- Front and roof of the small tower that surrounds a robot's camera mast and carries its switches.
- Datum: mast axis, at the deck's top face.
- Welded neighbours, all 2 mm sheet: the deck at height 0; side plates whose inner faces are 90 to left and right; a back panel that starts 122 behind the axis at height 204.
- Two trim panels lie flat on the front, 125 ahead of the axis, up to height 145.
- The finished cover is lowered over the mast, whose widest collar is 88, with screw heads 3 proud of it. A bought rubber boot then closes the roof round the mast; it needs a 100 hole.
- Also in the roof: an M16 cable gland 65 left and 31 behind; a 22 mm start button 68 right and 43 behind; a 12 mm reset button 78 right and 67 behind.
- Hose spray and rain; hand pressure only. 100 a year, with no money for press tools.

One strip of 2 mm DC01 makes the front, a slope, the roof and a rear slope. It is laser-cut with all its holes and folded three times across its width, so no weld seam crosses the top where water lands. The thickness matches the sheets that it is welded to.

The front stands upright and flat for the trim panels. The roof's inner face is 255 mm above the deck and 164 mm long, which holds the boot and all three fittings on one flat. The closest holes, for the two buttons, still leave nearly 9 mm between them.

The 100 mm hole passes the 88 mm collar with 6 mm all round, and its screw heads with 3 mm, so the cover needn't be lowered exactly. The strip is 180 mm wide and meets the side plates edge to edge, which leaves an open corner for the weld. Powder coat goes on after welding.

The part in build123d (millimetres):

```python
"""Tower hood. x points left, y back and z up; the datum, the mast axis at the deck's top face, lies at (0, 321, 523)."""

import math
from build123d import *

X, Y, Z = Vector(1, 0, 0), Vector(0, 1, 0), Vector(0, 0, 1)


def tan(degrees):
    return math.tan(math.radians(degrees))


RIM_Z = 352
RIM_T = 20
LID_T = 10
SQUEEZED = 2
LID_Z = RIM_Z + RIM_T + SQUEEZED
LID_TOP = LID_Z + LID_T
SKIN = 2
DECK_Z = 521
LEDGE_Z = 492
STEP_Y = 215
COWL_X = 150
RIDGE, BROW, CHIN = Vector(61, -524, 504), Vector(79, -551, 457), Vector(40, -551, 310)
TEMPLE, CREST, SHOULDER = Vector(243, -504, 449), Vector(125, -320, DECK_Z), Vector(274, -180, DECK_Z)
SKIRT_FOOT = Vector(254, -180, LID_TOP)
TOWER_X = 90
TOWER = [(198, DECK_Z + SKIN), (198, 718), (238, 778), (402, 778), (443, 727), (488, 727), (488, 629), (461, 599), (403, 599), (403, DECK_Z + SKIN)]
BUTTON = (-68, 364)
RESET_BUTTON = (-78, 388)
MAST_Y = 321
BOOT_HOLE = 100
COIL_GLAND = Pos(65, MAST_Y + 31, TOWER[2][1] + SKIN) * Rot(0, 0, 125)  # behind the mast


def at(point, z=Z, x=None):
    """A place with its z axis along z."""
    z = Vector(z)
    return Plane(Vector(point), Vector(x) if x is not None else X if abs(z.X) < 1e-6 else Y if abs(z.Y) < 1e-6 else Z.cross(z), z).location


def half(*corners):
    """The half section of a turned piece from (diameter, z); a third number chamfers that corner."""
    given, points = [Vector(c[0] / 2, 0, c[1]) for c in corners], []
    for k, (p, corner) in enumerate(zip(given, corners)):
        near = (given[k - 1], given[(k + 1) % len(given)])
        points += [p + (q - p).normalized() * corner[2] for q in near] if len(corner) > 2 else [p]
    return Face(Wire.make_polygon(points))


def bore(points, way, *corners):
    """Cuts a hole of this half section (diameter, depth) in from each point."""
    tool = Solid.revolve(half((0, corners[0][1]), *corners, *([(0, corners[-1][1])] if corners[-1][0] else [])), 360, Axis.Z)
    add([tool.moved(at(p, way)) for p in points], mode=Mode.SUBTRACT)


def drill(points, way, d, depth, sink=0):
    bore(points, way, *([(sink, 0), (d, (sink - d) / 2)] if sink else [(d, 0)]), (d, depth))


def flip(p):
    return Vector(-p.X, p.Y, p.Z)


def across(*points):
    """A facet that is symmetric about the middle, from its corners on the left."""
    return [*points, *(flip(p) for p in points[::-1])]


def normal(facet):
    return sum(((a - facet[0]).cross(b - facet[0]) for a, b in zip(facet[1:], facet[2:])), Vector()).normalized()


def upon(facet, x=None, y=None, z=None):
    """The point in a facet's plane that has the two coordinates given."""
    n, known = normal(facet), Vector(x or 0, y or 0, z or 0)
    way = X if x is None else Y if y is None else Z
    return known + way * (n.dot(facet[0] - known) / n.dot(way))


def folded(facets, t, radius, inside, beside=()):
    """Bent sheet from the facets of its inner face. Each facet is bent off the first one that it shares an edge with.
    inside is a point on the hollow side; where a facet beside it meets in a valley, the edge stands back for the weld."""
    def joined(a, b):
        """b wound the same way as a, the edge that they share in each, and the angle between them, positive on a ridge."""
        for c in (b, b[::-1]):
            for i in range(len(a)):
                for j in range(len(c)):
                    if (a[i - 1] - c[j]).length + (a[i] - c[j - 1]).length < 0.01 and normal(a).dot(normal(c)) > -0.99:
                        return c, i, j, math.degrees(math.atan2(normal(a).cross(normal(c)).dot((a[i] - a[i - 1]).normalized()), normal(a).dot(normal(c))))

    facets, bends = [facets[0] if normal(facets[0]).dot(facets[0][0] - Vector(inside)) > 0 else facets[0][::-1], *facets[1:]], []
    for k in range(1, len(facets)):
        first, (facets[k], i, j, angle) = next((m, join) for m in range(k) if (join := joined(facets[m], facets[k])))
        bends.append((first, i, k, j, angle))
    back = [[0] * len(f) for f in facets]
    for k, facet in enumerate(facets):
        for other in [*facets, *beside]:
            if join := joined(facet, other):
                back[k][join[1]] = t * tan(max(-join[3], 0) / 2) + 0.05
    for first, i, k, j, angle in bends:
        back[first][i] = back[k][j] = (radius + t * (angle < 0)) * tan(abs(angle) / 2)
    flats = []
    for facet, set_back in zip(facets, back):
        n, flat = normal(facet), []
        for i, p in enumerate(facet):
            j = (i + 1) % len(facet)
            u, v = n.cross(p - facet[i - 1]).normalized(), n.cross(facet[j] - p).normalized()
            flat.append(p + (u * (set_back[i] - u.dot(v) * set_back[j]) + v * (set_back[j] - u.dot(v) * set_back[i])) / (1 - u.dot(v) ** 2))
        flats.append(flat)
    solids = [Solid.extrude(Face(Wire.make_polygon(flat)), normal(facet) * t) for flat, facet in zip(flats, facets)]
    ends = [facets[first][i - e] for first, i, *_ in bends for e in (0, 1)]
    for first, i, k, j, angle in bends:
        a, b, n = flats[first][i - 1], flats[first][i], normal(facets[first])
        way = (b - a).normalized()
        relief = [1.5 * t * (sum((end - corner).length < 0.01 for end in ends) > 1) for corner in (facets[first][i - 1], facets[first][i])]
        p, q = a + way * (max((flats[k][j] - a).dot(way), 0) + relief[0]), b + way * (min((flats[k][j - 1] - b).dot(way), 0) - relief[1])
        axis = Axis(p - n * radius, way) if angle > 0 else Axis(p + n * (radius + t), -way)
        solids.append(Solid.revolve(Face(Wire.make_polygon([p, q, q + n * t, p + n * t])), abs(angle), axis))
    return solids[0].fuse(*solids[1:], tol=1e-4).clean() if bends else solids[0]


def strip(points, x0, x1):
    """The facets of a strip across x that follows points (y, z)."""
    return [[Vector(x0, *a), Vector(x1, *a), Vector(x1, *b), Vector(x0, *b)] for a, b in zip(points, points[1:])]


UNDER = (0, 0, 300)
CHEEK = [BROW, CHIN, TEMPLE]
PEAK, JAW = upon(CHEEK, x=185, z=481), upon(CHEEK, x=232, z=374)
SKIRT = [SHOULDER, SKIRT_FOOT, TEMPLE]
WALL = [SHOULDER, SKIRT_FOOT, SKIRT_FOOT + Y]
TAIL = [Vector(0, 572, LEDGE_Z), Vector(1, 572, LEDGE_Z), Vector(0, 612, LID_TOP)]
BLISTER_TOP = [Vector(225, -93, 531), Vector(225, 148, 531)]
BLISTER_IN = [Vector(196, -135, DECK_Z), Vector(196, STEP_Y, DECK_Z)]
BLISTER_OUT = [upon(WALL, y=y, z=LEDGE_Z + 2) for y in (-90, STEP_Y)]
KNUCKLE = [upon(WALL, y=y, z=452) for y in (STEP_Y, upon(TAIL, x=0, z=452).Y)]
LEDGE_EDGE = [Vector(240, y, LEDGE_Z) for y in (STEP_Y, TAIL[0].Y)]
SKIRT_END = upon(TAIL, x=SKIRT_FOOT.X, z=SKIRT_FOOT.Z)
SENSOR_FACE = across(BROW, RIDGE)
FACETS = {
    "cheek": [CHIN, BROW, PEAK, TEMPLE, upon(CHEEK, x=77, z=425), upon(CHEEK, x=64, z=376), upon(CHEEK, x=234, z=389), JAW],
    "flank": [RIDGE, BROW, CREST],
    "valley": [BROW, CREST, SHOULDER],
    "wing": [BROW, SHOULDER, PEAK],
    "temple": [SHOULDER, TEMPLE, PEAK],
    "skirt": [SHOULDER, TEMPLE, upon(SKIRT, y=TEMPLE.Y, z=LID_TOP + 1), upon(SKIRT, y=SKIRT_FOOT.Y, z=LID_TOP + 1)],
    "wall": [SKIRT_FOOT, SHOULDER, *BLISTER_OUT, *KNUCKLE, SKIRT_END],
    "blister": [*BLISTER_TOP, *BLISTER_OUT[::-1]],
    "blister in": [*BLISTER_TOP, *BLISTER_IN[::-1]],
    "blister front": [BLISTER_TOP[0], BLISTER_OUT[0], SHOULDER],
    "blister nose": [BLISTER_TOP[0], BLISTER_IN[0], SHOULDER],
    "blister back": [BLISTER_TOP[1], BLISTER_OUT[1], BLISTER_IN[1]],
    "bevel": [*KNUCKLE, *LEDGE_EDGE[::-1]],
    "ledge": [*LEDGE_EDGE, *(Vector(COWL_X + SKIN, p.Y, LEDGE_Z) for p in LEDGE_EDGE[::-1])],
}
DECK = across(CREST, SHOULDER, *BLISTER_IN)
TOWER_STRIP = strip(TOWER, -TOWER_X, TOWER_X)
SHELL = [DECK, SENSOR_FACE, *TOWER_STRIP, *FACETS.values(), *([flip(p) for p in f] for f in FACETS.values())]


def panel(*facets, inside=UNDER):
    return folded([FACETS[f] if isinstance(f, str) else f for f in facets], SKIN, SKIN, inside, SHELL)


IN_TOWER = (0, 320, 660)

with BuildPart() as hood:
    add(panel(*TOWER_STRIP[:4], inside=IN_TOWER))
    drill([(0, MAST_Y, TOWER[2][1])], Z, BOOT_HOLE, SKIN)
    drill([COIL_GLAND.position], -Z, 16.2, SKIN)
    drill([(*BUTTON, TOWER[2][1])], Z, 22.3, SKIN)
    drill([(*RESET_BUTTON, TOWER[2][1])], Z, 12.3, SKIN)

result = hood.part
```
